At the tail of a small combat robot, one cross-piece keeps the two side plates apart and level with each other. Datum: x rearward from the left front axle, y from the middle, z up from the floor, in mm.

- Plates' inner faces at y ±40.5. Each has holes for M2 screws at x 77, z 30.5 and 5.5.
- A weapon hit can load one plate's front with 475 N and the other's with 75 N for half a millisecond; the tails must not shear past each other.
- A tray floor with a power switch on it ends at x 78.3, y 0. Together they reach from z 11.6 to 18.85. Hold them up, down and from sliding out; 10.3 wide is free for this.
- A 2 mm key must reach the switch from behind at y 0, z 15.7.
- Stay ahead of x 82 and at least 2 off the floor. Upside down, the floor runs from z 33.3 at x 77 to z 32.1 at x 82.
- Needed: one a year.

Keeping two plates from shearing past each other calls for diagonals, so this is a flat web, 81 x 28.8 x 1.6 mm, with six windows, four triangular and two tapered, that leave crossed struts and a centre post. It is printed in ABS, solid, lying on its back, so the beads run along the struts.

Four bosses, 6 mm long with 1.6 mm pilot holes, take thread-forming M2 screws through the plates. The web stands 1.5 mm behind the screws' axes, just behind the tray's end, and so stops the switch from sliding out.

Two jaws, 8.6 wide and 3 long, stand 7.45 apart round the 7.25 mm stack of floor and switch, with 0.1 mm on each side. A 5 mm hole lets the key in.

The long rear edges are bevelled by 1 mm. That raises the upper edge's clearance to the floor, when the robot is upside down, from about 0.16 to 0.4 mm.

The part in CadQuery (millimetres):

```python
"""Rear truss. Lies on its back: x runs across the robot, y up, z forward. The origin is on the web's rear face, at the robot's x 80.1, y 0, z 18."""

import cadquery as cq

AXLE_Z = 18
PILOT = 1.6  # for 2 mm thread-forming screws
LEAD_IN = 0.3
HALF_GAP = 40.5
CORNER_R = 2.5
TRUSS_RISE = 12.5  # the truss screws, above and below the axles
TRUSS_T = 1.6
TRUSS_SET_BACK = 1.5  # from the screws to the web
TRUSS_RIM = 1.9  # from the screws to the top and bottom edges
TRUSS_BEVEL = 1  # keeps the rear edge off the floor when the robot runs upside down
TRUSS_BOSS_L = 6
KEY_HOLE_D = 5  # for the switch's key
JAW_W, JAW_T, JAW_L, JAW_PLAY = 8.6, 1.4, 3, 0.1  # two jaws take the switch and the tray's floor between them
TRUSS_TOP_WINDOW = [(1.1, 2.6, 0.8), (28, 12.4, 0.6), (1.1, 12.4, 1.5)]  # (y, height above the axles, radius)
TRUSS_SIDE_WINDOW = [(8.5, -2.8, 1), (36.5, -9.6, 1), (36.5, 9.6, 1), (8.5, 2.8, 1)]
PACK_FLOOR = 11.6
THIN_WALL = 0.9
FLOOR_TOP = PACK_FLOOR + THIN_WALL
SWITCH_T = 6.35
SWITCH_Z = FLOOR_TOP + SWITCH_T / 2


def rounded(corners):
    """A polygon with a radius of its own at each corner (x, y, radius), as thick as the web."""
    shape = cq.Workplane().polyline([c[:2] for c in corners]).close().extrude(TRUSS_T)
    for x, y, radius in corners:
        shape = shape.edges(cq.selectors.NearestToPointSelector((x, y, TRUSS_T / 2))).fillet(radius)
    return shape


height, edge = TRUSS_T + TRUSS_SET_BACK, TRUSS_RISE + TRUSS_RIM
windows = (
    rounded(TRUSS_TOP_WINDOW)
    .mirror("XZ", union=True)
    .union(rounded(TRUSS_SIDE_WINDOW))
    .mirror("YZ", union=True)
)
jaws, jaw_pitch = (0, PACK_FLOOR + (THIN_WALL + SWITCH_T) / 2 - AXLE_Z), THIN_WALL + SWITCH_T + 2 * JAW_PLAY + JAW_T

seat = (
    cq.Workplane(origin=(*jaws, 0))
    .rect(JAW_W, jaw_pitch + JAW_T)
    .extrude(TRUSS_T)
)
key_hole = (
    cq.Workplane(origin=(0, SWITCH_Z - AXLE_Z, 0))
    .circle(KEY_HOLE_D / 2)
    .extrude(TRUSS_T)
)
jaw_pair = (
    cq.Workplane(origin=(*jaws, TRUSS_T))
    .rarray(1, jaw_pitch, 1, 2)
    .rect(JAW_W, JAW_T)
    .extrude(JAW_L)
)
bosses = (
    cq.Workplane("YZ", origin=(-HALF_GAP, 0, 0))
    .pushPoints([(TRUSS_RISE, height), (-TRUSS_RISE, height)])
    .circle(CORNER_R)
    .extrude(TRUSS_BOSS_L)
    .pushPoints([(TRUSS_RISE, height / 2), (-TRUSS_RISE, height / 2)])
    .rect(2 * TRUSS_RIM, height)
    .extrude(TRUSS_BOSS_L)
    .pushPoints([(TRUSS_RISE, height), (-TRUSS_RISE, height)])
    .circle(PILOT / 2)
    .cutThruAll()
    .mirror("YZ", union=True)
)

truss = (
    cq.Workplane()
    .rect(2 * HALF_GAP, 2 * edge)
    .extrude(TRUSS_T)
    .cut(windows)
    .union(seat)
    .cut(key_hole)
    .union(jaw_pair)
    .faces(">Z")
    .edges()
    .chamfer(LEAD_IN)
    .union(bosses)
    .faces("<Z")
    .edges("<Y or >Y")
    .chamfer(TRUSS_BEVEL)
)

result = truss
```
